- Closes the front bearing of a lathe spindle: oil stays in, chips and coolant stay out.
- Datum: the headstock's front face, on the spindle axis. It is a round boss of 248 mm with a 170 mm bearing bore. The bearing's turning inner ring ends level with the face.
- The spindle passes as a 130 mm collar, at up to 2,000 rpm. Its 225 mm nose flange begins 23 mm in front of the face and cannot come off.
- Oil is pumped through the bearing. An 8 mm return hole opens in the face 93 mm below the axis.
- The wall behind the face is 62 mm thick and can be reached from inside the headstock. The spindle's bull gear, 215 mm across, turns 6 mm behind it.
- The cap carries no bearing thrust. 300 a year.

At 2,000 rpm the collar runs at 13.6 m/s, where a rubbing lip would heat and wear. So the cap must not touch: its bore is 130.6 mm, 0.3 mm clear all round when it sits central, with a 4 mm wide groove that catches the oil creeping along. Two overlapping pockets at the bottom, 18 mm wide and 12 mm deep, lead from the groove to the return hole.

The nose flange covers the place where front screws would go. The cap is therefore threaded onto the spindle before its bearing and goes in with it. Four M6 x 70 screws come through the wall from inside and engage 8 mm in blind threads, so the front has no holes to leak. But their 6.6 mm holes in the wall open into the joint 0.7 mm from the cap's chamfered edge, and the joint has no gasket. The cap's back and the screw heads therefore go on with liquid sealant, kept out of the pockets.

It is a cast-iron ring, turned all over, 238 mm across and 20 mm thick, which leaves 3 mm to the flange. A 164 mm recess, 4 mm deep, keeps it off the turning bearing ring.

The screws can't centre the cap: M6 in 6.6 mm holes would let it shift 0.3 mm, the whole gap, and rub on the collar. So a spigot on its back, 169.9 mm outside, 164 mm inside and 4 mm long, enters the bearing bore and holds it within 0.05 mm, which leaves 0.25 mm to the collar. The pockets cut through the spigot at the bottom, so that it doesn't dam the oil. The flange lets the cap draw back only 3 mm, so the spigot is led into the bore as the spindle goes home.

The model, in CadQuery:

```python
"""Spindle cap."""

import math
import cadquery as cq


def polar(radius, angle, centre=(0, 0)):
    return centre[0] + radius * math.cos(math.radians(angle)), centre[1] + radius * math.sin(math.radians(angle))


CAP_SCREW_DEEP = 11
CAP_DRAINS, CAP_DRAIN_D, CAP_DRAIN_DEEP = (76, 91), 18, 12
SPIGOT_D, SPIGOT_BORE, SPIGOT_H = 169.9, 164, 4


def drill_point(place, d):
    """The cone that a twist drill leaves beyond its full diameter."""
    return (
        cq.Workplane("XZ")
        .polyline([(0, 0), (d / 2, 0), (0, 0.3 * d)])
        .close()
        .revolve(360, (0, 0), (0, 1))
        .translate(place)
    )


def cap_screws():
    """The front cap is screwed on from inside, past the bull gear, so that it goes in and comes out with the spindle."""
    return [polar(113, a) for a in (30, 150, 210, 330)]


cap = (
    cq.Workplane("XY")
    .circle(238 / 2)
    .extrude(20)
    .edges("%CIRCLE")
    .chamfer(2)
    .faces(">Z")
    .workplane()
    .hole(130.6)
)
cap = cap.union(cq.Workplane("XY").circle(SPIGOT_D / 2).extrude(-SPIGOT_H))  # centres the cap in the bearing bore
cap = cap.cut(cq.Workplane("XY", origin=(0, 0, -SPIGOT_H)).circle(SPIGOT_BORE / 2).extrude(SPIGOT_H + 4))
cap = cap.cut(cq.Workplane("XY", origin=(0, 0, 9)).circle(70).circle(60).extrude(4))  # labyrinth
for radius in CAP_DRAINS:  # lead its oil to the return hole
    cap = cap.cut(cq.Workplane("XY", origin=(0, 0, -SPIGOT_H)).center(0, -radius).circle(CAP_DRAIN_D / 2).extrude(SPIGOT_H + CAP_DRAIN_DEEP))
    cap = cap.cut(drill_point((0, -radius, CAP_DRAIN_DEEP), CAP_DRAIN_D))
cap = cap.cut(cq.Workplane("XY").pushPoints(cap_screws()).circle(6 / 2).extrude(CAP_SCREW_DEEP))

result = cap
```
